The outer wing panel of a drone plugs onto a centre section, and this rib closes the panel's inner end. At 3 g the panel's spar hands its bending to the joiner tube partly through this rib.

Datum: the joiner's axis, 20 mm tube, square to the rib.
- Spar, 20 mm tube, raked 27° aft: 28 mm aft, 1.5 mm above.
- Peg, 10 mm: 158 mm aft, 9.5 mm below, with 235 N up or down.
- Connector body, 38 × 10 mm: 82 mm aft, 2 mm below.
- Lock block, 22 mm long: 39 mm ahead, let in from the upper surface, which is 26 mm above the datum, to 15 mm deep.
- Section: nose 142 mm ahead and 4 mm above, chord 395 mm, 11% thick, pitched 3.3° nose up, as are the connector and the lock block; skins bonded on.
- Spar to joiner: up to 450 N vertically.

We make 200 a year, for use from -30 to +40 °C.

Five things pass through or into this rib, and two of them nearly touch. The raked spar needs a slot 24 mm long, and between it and the joiner's hole only about 6 mm of wood remains. So this rib gets no lightening holes at all.

I cut it by laser from 3 mm birch plywood. The joiner's 450 N bears on 20 × 3 mm, or 7.5 MPa, and the peg's 235 N on 10 × 3 mm, or 7.8 MPa. Both are fair for plywood with the tubes glued in. Holes are 0.2 mm over size for that glue.

The connector sits in a window with 0.2 mm all round. The lock block drops into a notch that is open at the top, 22.2 mm wide and 15 mm deep, so it can be bonded from above, flush with the skin.

The outline follows the inside of the skins from 2% to 94% of the chord.

The part in CadQuery (millimetres):

```python
"""Panel seam rib, lying flat: x aft along the chord, y up, z through the plywood.

The chord is level here, so all is turned 3.3 degrees nose down from the brief's view.
The brief's datum, the joiner's axis, is at x = 460.3, y = 4.1.
"""

import math
import cadquery as cq

BOND, EDGE_BOND = 0.2, 0.16  # glue lines: on faces, and between the wing skins' edges
PLY = 3
FAR = 2000
APEX_X, SWEEP, ROOT_CHORD, TAPER = 199.5, 0.56, 422.5, 0.1315  # sweep and taper in mm a mm of span
WING_Z, INCIDENCE, DIHEDRAL = 55, 3.3, 1.05
FOIL = {1: (0.177, 0, 0.075), -1: (0.14, -0.15, 0.095)}  # shape terms of the upper and the lower side
REFLEX = (0.125, 0.09)  # shape terms of the reflex, which grows from the seam to the tip and trims the wing with its elevons neutral
SEAM_Y = 211
SEAM_GAP = 0.6
TIP_Y = 1404.5
PANEL_RIB_Y = (SEAM_Y + SEAM_GAP / 2, 300, 385)
SPAR_SHARE = 0.43
SPAR_D = 20
SPAR_Y = (206, 1382)
JOINER_AT = (460, 36.5)
JOINER_D = 20
PEG_AT = (618, 27)
PEG_D = 10
LOCK_AT = (421, 62.4)
LOCK_BLOCK = (22, 16, 13)
LOCK_BOSS = (11, 2)
CONNECTOR_BODY = (38, 10, 5)
SEAM_CONNECTOR_AT = (542, 34.5)
WING = (
    cq.Location((0, 0, WING_Z))
    * cq.Location((0, 0, 0), (0, 1, 0), INCIDENCE)
    * cq.Location((0, 0, 0), (1, 0, 0), DIHEDRAL)
)
TO_WING = WING.inverse


def leading_edge(y):
    return APEX_X + SWEEP * y


def chord(y):
    return ROOT_CHORD - TAPER * y


def foil(y, share, face):
    """A point on the inside of the upper (1) or lower (-1) skin."""
    (a, b, c), outboard = FOIL[face], max(y - SEAM_Y, 0) / (TIP_Y - SEAM_Y)
    terms = face * chord(y) * (a + b * share + c * share ** 2) - outboard * chord(TIP_Y) * (REFLEX[0] * share + REFLEX[1] * share ** 2)
    return cq.Vector(leading_edge(y) + share * chord(y), y, math.sqrt(share) * (1 - share) * terms + face * EDGE_BOND / 2)


def camber(y, share):
    return (foil(y, share, 1) + foil(y, share, -1)) * 0.5


def skin_point(y, t, face, out):
    """The point so far outside the foil, at the root t of the chord's share, laid flat."""
    point = foil(y, t * t, face)
    run = foil(y, (t + 1e-5) ** 2, face) - point
    normal = cq.Vector(-run.z * face, 0, run.x * face).normalized() if t else cq.Vector(-1, 0, 0)
    moved = point + normal * out
    return cq.Vector(moved.x, moved.z, 0)


def foil_curve(y, face, out):
    last, steps = 1 + min(out, 0) * 6 / chord(y), 14  # what lies inside the skins ends short of the trailing edge
    at = lambda k: skin_point(y, last * k / steps, face, out)
    ends = [(at(0.01) - at(0)) * 100, (at(steps) - at(steps - 0.01)) * 100]
    return cq.Edge.makeSpline(
        [at(k) for k in range(steps + 1)],
        tangents=ends,
        parameters=[float(k) for k in range(steps + 1)],
        scale=False,
    )


def wing_section(y, out):
    lower, upper = foil_curve(y, -1, out), foil_curve(y, 1, out)
    return cq.Wire.assembleEdges([
        lower,
        cq.Edge.makeLine(lower.endPoint(), upper.endPoint()),
        upper,
        cq.Edge.makeLine(upper.startPoint(), lower.startPoint()),
    ])


def in_wing(x, y, z):
    return cq.Vector((TO_WING * cq.Location((x, y, z))).toTuple()[0])


SPAR_ENDS = [camber(y, SPAR_SHARE) for y in SPAR_Y]
SPAR_WAY = (SPAR_ENDS[1] - SPAR_ENDS[0]).normalized()

y = PANEL_RIB_Y[0]

middle = y + PLY / 2
flat = lambda point: (point.x, point.z)
crossing = lambda at: flat(in_wing(at[0], middle, at[1]))
nose, end = camber(y, 0.02).x, camber(y, 0.94).x

profile = (
    cq.Sketch()
    .face(wing_section(y, -0.15))
    .face(wing_section(y + PLY, -0.15), mode="i")  # a square edge has to fit at both faces
    .push([((nose + end) / 2, 0)])
    .rect(end - nose, FAR, mode="i")
    .reset()
)

result = (
    cq.Workplane("XY")
    .placeSketch(profile)
    .extrude(PLY)
    # joiner and peg
    .pushPoints([crossing(JOINER_AT)])
    .circle((JOINER_D + BOND) / 2)
    .cutBlind(PLY)
    .pushPoints([crossing(PEG_AT)])
    .circle((PEG_D + BOND) / 2)
    .cutBlind(PLY)
    # main spar, which runs through at an angle
    .pushPoints([flat(camber(middle, SPAR_SHARE))])
    .slot2D((SPAR_D + PLY * SPAR_WAY.x) / SPAR_WAY.y + BOND, SPAR_D + BOND)
    .cutBlind(PLY)
    # seam connector and lock block
    .pushPoints([crossing(SEAM_CONNECTOR_AT)])
    .rect(CONNECTOR_BODY[0] + 2 * BOND, CONNECTOR_BODY[1] + 2 * BOND)
    .cutBlind(PLY)
    .pushPoints([crossing(LOCK_AT)])
    .rect(LOCK_BLOCK[0] + BOND, 2 * (LOCK_BLOCK[2] + LOCK_BOSS[1]) + BOND)
    .cutBlind(PLY)
)
```
